- Joins the two halves of a drone's pod along the front of its belly, from inside.
- Datum: front edge of the belly's service opening, on the centre line; distances run forward.
- The halves are 0.9 mm ASA sheet and meet edge to edge on the centre line. They are large and stray a little, so allow 0.3 mm of glue.
- Belly height above its lowest point: 14 mm at 0, 4 at 74, 0 at 174, 4 at 274, 18 at 364, 40 at 452, 75 at 554.
- Two 3 mm frames cross the seam, with front faces at 359 and 479; they can be notched.
- An 11 mm connector hole lies at 182, centred 17 mm right of the seam. Keep clear of it.
- The nose cap closes the pod at 586.
- Load: handling and air pressure. Temperature -20 to 70 °C.
- 150 a year.

The seam has no flange, so a strip behind it must give both halves something to lap onto. I make it 20 mm wide, which leaves almost 10 mm of glue on each side. The connector hole's edge is 11.5 mm from the seam, so there is little room for more.

ASA grows with heat at the same rate as the skins, so the glue isn't sheared along the 550 mm length. The strip is vacuum-formed to the belly's curve, 0.3 mm inside the skin, and trimmed. At 0.5 mm it is thin enough to follow the halves as they are pressed on, and needs only shallow notches in the two frames.

It starts 4 mm ahead of the service opening, so its end doesn't show there, and stops 32 mm short of the nose.

CAD program (CadQuery, mm):

```python
"""Front keel strip. y runs forward and z up; the front edge of the service opening lies at y = -124, and the belly's lowest point at z = 120."""

import math
import cadquery as cq

PROUD = 0.3  # glue line between a seam strip and the pod's halves
PLAY = 0.2  # glue line between a seam strip and the tail boom's halves
POD = [
    (-1100, 19, 263, 301, 2.0),
    (-1000, 26, 258, 310, 2.0),
    (-850, 32, 256, 323, 2.1),
    (-680, 41, 250, 341, 2.2),
    (-530, 54, 231, 361, 2.4),
    (-360, 80, 194, 387, 2.7),
    (-240, 99, 161, 405, 2.9),
    (-140, 111, 137, 417, 3.0),
    (-50, 116, 124, 424, 3.0),
    (50, 118, 120, 420, 3.0),
    (150, 116, 124, 400, 3.0),
    (240, 106, 138, 372, 2.8),
    (328, 87, 160, 342, 2.6),
    (385, 69, 177, 312, 2.3),
    (430, 48, 195, 282, 2.1),
    (462, 22, 216, 260, 2.0),
]
POD_WALL, POD_DRAFT = 0.9, 3
BOOM_Y = -770  # joint between pod and tail boom
SEAM_STRIP = (20, 0.5)  # strips inside the pod's seams
SEAM_STRIPS = {"crown strip": (1, -954, -6), "front keel strip": (-1, -120, 430), "rear keel strip": (-1, -954, -288)}  # top or belly, from y, to y


def blend(rows, at):
    """The row at that station, on smooth curves through the rows that never overshoot them."""
    rates = [[(v - u) / (b[0] - a[0]) for u, v in zip(a, b)] for a, b in zip(rows, rows[1:])]
    slopes = [rates[0], *([2 * p * q / (p + q) if p * q > 0 else 0 for p, q in zip(a, b)] for a, b in zip(rates, rates[1:])), rates[-1]]
    k = min(max(sum(r[0] <= at for r in rows) - 1, 0), len(rows) - 2)
    h = rows[k + 1][0] - rows[k][0]
    t = (at - rows[k][0]) / h
    return [(1 + 2 * t) * (1 - t) ** 2 * a + t * (1 - t) ** 2 * h * p + t * t * (3 - 2 * t) * b + t * t * (t - 1) * h * q for a, b, p, q in zip(rows[k], rows[k + 1], slopes[k], slopes[k + 1])][1:]


def spaced(start, end, count):
    return [start + (end - start) * k / (count - 1) for k in range(count)]


def curve(points):
    """A spline with even parameters, so that the sections of a loft match point for point."""
    return cq.Edge.makeSpline(points, parameters=list(range(len(points))))


def closed(*runs):
    """A closed wire: a spline through each run of points, and lines from run to run."""
    edges = []
    for run, after in zip(runs, runs[1:] + runs[:1]):
        if len(run) > 1:
            edges.append(curve(run))
        if (run[-1] - after[0]).Length > 1e-6:
            edges.append(cq.Edge.makeLine(run[-1], after[0]))
    return cq.Wire.assembleEdges(edges)


def pod_point(y, angle):
    """The pod's right skin at station y; the angle runs from 0 at the belly to 180 on top."""
    width, belly, top, n = blend(POD, y)
    c, s = -math.cos(math.radians(angle)), math.sin(math.radians(angle))
    r = (abs(c) ** n + abs(s) ** n) ** (-1 / n)
    x = width * r * s
    return cq.Vector(x, y, (top + belly) / 2 + ((top - belly) / 2 - x * math.tan(math.radians(POD_DRAFT))) * r * c)


def pod_normal(y, angle):
    round_it = pod_point(y, min(angle + 0.1, 180)) - pod_point(y, max(angle - 0.1, 0))
    return (pod_point(y + 0.5, angle) - pod_point(y - 0.5, angle)).cross(round_it).normalized()


def pod_inside(y, angle, depth):
    """The point at station y that lies that deep under the skin."""
    n = pod_normal(y, angle)
    p = pod_point(y, angle) - cq.Vector(n.x, 0, n.z) * (depth / (n.x**2 + n.z**2))
    return cq.Vector(p.x if 0 < angle < 180 else 0, y, p.z)


def pod_height(x, y, side, depth):
    """z of the room under the top (1) or over the belly (-1)."""
    low, high = 90 + 90 * side, 90
    for _ in range(24):
        low, high = ((low + high) / 2, high) if pod_inside(y, (low + high) / 2, depth).x < x else (low, (low + high) / 2)
    return pod_inside(y, high, depth).z


def strip_depth(y):
    """Of a seam strip's outer face under the skin; the big halves of the pod stray more than the boom's, and get a thicker glue line."""
    return POD_WALL + (PLAY if y < BOOM_Y - SEAM_STRIP[0] else PROUD)


def seam_body(name, half_width, outward, inward):
    """A band along the pod's crown or keel, which reaches so far each way from the seam strip's outer face."""
    side, start, end = SEAM_STRIPS[name]
    wires = []
    for y in spaced(start, end, round((end - start) / 15)):
        outer, inner = ([cq.Vector(x, y, pod_height(x, y, side, strip_depth(y) + deeper)) for x in spaced(0, half_width, 4)] for deeper in (-outward, inward))
        left = lambda run: [cq.Vector(-p.x, p.y, p.z) for p in run]
        wires.append(closed(outer, inner[::-1], left(inner), left(outer)[::-1]))
    return cq.Solid.makeLoft(wires, True)


name = "front keel strip"

result = cq.Workplane(obj=seam_body(name, SEAM_STRIP[0] / 2, 0, SEAM_STRIP[1])).clean()
```
